Spent jets and garnet would wear through the end walls of our cutting tank. Design the shield that stands across it, one at the front and one at the rear: 50 a year.

Heights are from the floor, widths from the tank's centreline. The shield stands on wear plates whose top is at 238 mm. At each side it meets an upright side liner, 6.35 mm thick and centred at 1,040 mm, which has a slot 7.5 mm wide, open at the top and ending at 635 mm. The shield must also hold these side liners upright. The tank's walls are at 1,067 mm.

Stay below the slat tops at 780 mm. Behind the front shield a sludge pipe of 52 mm bore opens at 285 mm height, 48 mm to the right; settled garnet must reach it. Everything is under water. The shield has to lift out with no fastener of its own; at the rear, a tube drive, its chuck guard and two tube steadies that stand over it are unscrewed first.

Garnet decides the material: wear steel of 450 HB, 6.35 mm thick. It is a flat laser-cut blank, since the slots replace every bend, screw and weld.

The body fills the width between the side liners and rises from 238 to 770 mm, 10 mm under the slat tops. At each end an ear passes through the side liner's slot and hooks 30 mm down behind it, so the side liner can tip neither in nor out. The ear's underside is at 640 mm, 5 mm above the slot's end, so the weight rests on the wear plate. Over the ears the liner measures 2,128 mm, which leaves 3 mm to each tank wall.

An opening 120 mm wide and 80 mm high at the lower edge lets garnet through to the sludge pipe. Both ends get the same piece.

The price is weight: about 2.07 × 0.53 m × 6.35 mm makes 55 kg, which takes a hoist. Two people would bear over 27 kg each, stooping over the tank's rim, where even 25 kg is too much.

A plain plate would give a hoist nothing to hook into, so two holes of 20 mm take shackles, centred at 750 mm height and 500 mm to each side of the centreline. The 10 mm of plate above each easily bears half the 55 kg. With 25 mm there, a small shackle, some 30 mm long inside, would have no room left for the sling, and a larger one won't fit: the tube drive's bed stands under 14 mm behind the rear shield. The shackles' pins go in from the middle of the tank; at the front, the slats and the slat carrier next to the shield come out first. Small and high, the holes leave little of the tank's walls open to stray jets.

The model, in build123d:

```python
"""End liner."""

from build123d import *

T5 = 4.76
T6 = 6.35
T19 = 19.05
GIRDER_Z = 120
HATCH_AT = (48, 250)
SQUARE = 76.2
TANK_X = 1067
FOOT_BOSS = (50.8, 50)
BEARER_Z = GIRDER_Z - T19 + FOOT_BOSS[1]
FLOOR_Z = BEARER_Z + SQUARE + T5
LINED_HALF = TANK_X - 3
WEAR_Z = FLOOR_Z + T6
LINER_X = 1040
LINER_TOP = 770
LINER_SLOT = 7.5
HOOK_Z = 640
HOOK = 30
SLUDGE = (HATCH_AT[0], 285)
SLUDGE_WAY = (120, 80)
LIFT_D, LIFT_PITCH, LIFT_Z = 20, 1000, LINER_TOP - 20  # holes for the hoist's shackles


def at_y(y):
    return Plane.XZ.offset(-y)


def about(size, middle=0):
    return middle - size / 2, middle + size / 2


def cross_outline(top):
    """A plate that stands across the tank; its ears pass through the side liners' slots and hook over them."""
    inner, outer = about(LINER_SLOT, LINER_X)
    side = [(inner, WEAR_Z), (inner, HOOK_Z), (outer, HOOK_Z), (outer, HOOK_Z - HOOK), (LINED_HALF, HOOK_Z - HOOK), (LINED_HALF, top)]
    Polygon(*side, *[(-x, z) for x, z in side[::-1]], align=None)


with BuildPart() as liner:
    with BuildSketch(at_y(0)):
        cross_outline(LINER_TOP)
        with Locations((SLUDGE[0], WEAR_Z)):
            RectangleRounded(SLUDGE_WAY[0], 2 * SLUDGE_WAY[1], 20, mode=Mode.SUBTRACT)
        with Locations(*[(x, LIFT_Z) for x in about(LIFT_PITCH)]):
            Circle(LIFT_D / 2, mode=Mode.SUBTRACT)
    extrude(amount=T6 / 2, both=True)

result = liner.part
```
